Screw heads in the middle of a mower's drive wheel have to be covered against packed grass, yet a dealer must reach them without damaging the wheel. The cover fits a round bore in the wheel. Measured inward from the tyre's outer face, the bore is 40.0 mm across at 0.5 mm and 39.9 mm at 6 mm, where it steps down to 39 mm. The screw heads lie within 34 mm across and come up to 6 mm below that face. The wheel bulges 2 mm outward round the bore, and the cover should not stand beyond that. It sees rain, sun and knocks from edging stones, and we use 8,000 a year.

I want a cap that holds by its own squeeze, because clips in a bore this shallow would be small and easily broken. Soft TPE allows that: the skirt is moulded 40.8 mm across, 2 % over the bore, and gives way as it is pressed in. A hard plastic would need a far closer fit to hold without splitting.

The cap is 6.5 mm deep. With its skirt's foot at the step it stands 0.5 mm beyond the tyre's face, still inside the surrounding bulge. The step does not stop a foot 39 mm across: even before it is squeezed, that is no wider than the bore behind the step, so the cap slides about 0.5 mm further until its taper wedges, and a knock can drive it deeper. The foot is therefore 40.4 mm across; squeezed to about 39.6 mm, it rests on the step by 0.3 mm all round, and the bore's mouth, which flares out to the bulge, leads it in. The roof is 2.5 mm thick, which leaves 4 mm of air above the screw heads, except under the dish in its middle. The skirt's foot tapers in slightly over its last millimetre, and the top edge is bevelled. Roof and skirt are about equally thick, and the shape has no undercuts, which leaves a simple injection mould.

A plain roof gives the dealer nothing to pull the cap out by: it lies lower than the bulge, and a blade at its edge would lever on the wheel. The cap therefore has a closed dish in the middle of the roof, 20 mm across and 3.5 mm deep, with a rib 3 mm thick across it, level with the roof. Pliers grip the rib and draw the cap straight out without touching the wheel. The dish's floor and wall, 1.5 mm thick, keep the grass out; the floor's underside lies 4.5 mm below the tyre's face, 1.5 mm clear of the screw heads.

The part in FreeCAD (millimetres):

```python
"""Wheel cap. Its outer face is z = 0, which lies 0.5 mm beyond the tyre's outer face when fitted; the skirt points to -z, into the wheel."""

import FreeCAD as App
import Part
from FreeCAD import Vector

CAP_GRIP = 0.02  # caps are moulded this share over their bores
WHEEL_CAP_R = 20


def section(points):
    """A face through points."""
    return Part.Face(Part.makePolygon(points + points[:1]))


r = WHEEL_CAP_R
depth = 6.5
dish, dish_depth, dish_wall = 10, 3.5, 1.5  # radius, depth and wall of the dish round the rib

skirt = r * (1 + CAP_GRIP)
foot = r + 0.2  # still rests on the bore's step when the skirt is squeezed
profile = [(0, -dish_depth), (dish - 0.1, -dish_depth), (dish, 0), (r - 0.8, 0), (skirt, -0.8), (skirt - 0.06, 1 - depth), (foot, -depth), (r - 2.2, -depth), (r - 2.4, -2.5),
           (dish + dish_wall, -2.5), (dish + dish_wall - 0.1, -dish_depth - dish_wall), (0, -dish_depth - dish_wall)]
cap = section([Vector(x, 0, z) for x, z in profile]).revolve(Vector(0, 0, 0), Vector(0, 0, 1), 360)

# The rib that pliers grip; its ends and root run into the dish's wall and floor
rib_profile = [(-1.5, 0), (1.5, 0), (1.6, -dish_depth - 0.5), (-1.6, -dish_depth - 0.5)]
rib = section([Vector(dish + 0.5, y, z) for y, z in rib_profile]).extrude(Vector(-2 * (dish + 0.5), 0, 0))

result = cap.fuse(rib).removeSplitter()
Part.show(result)
```
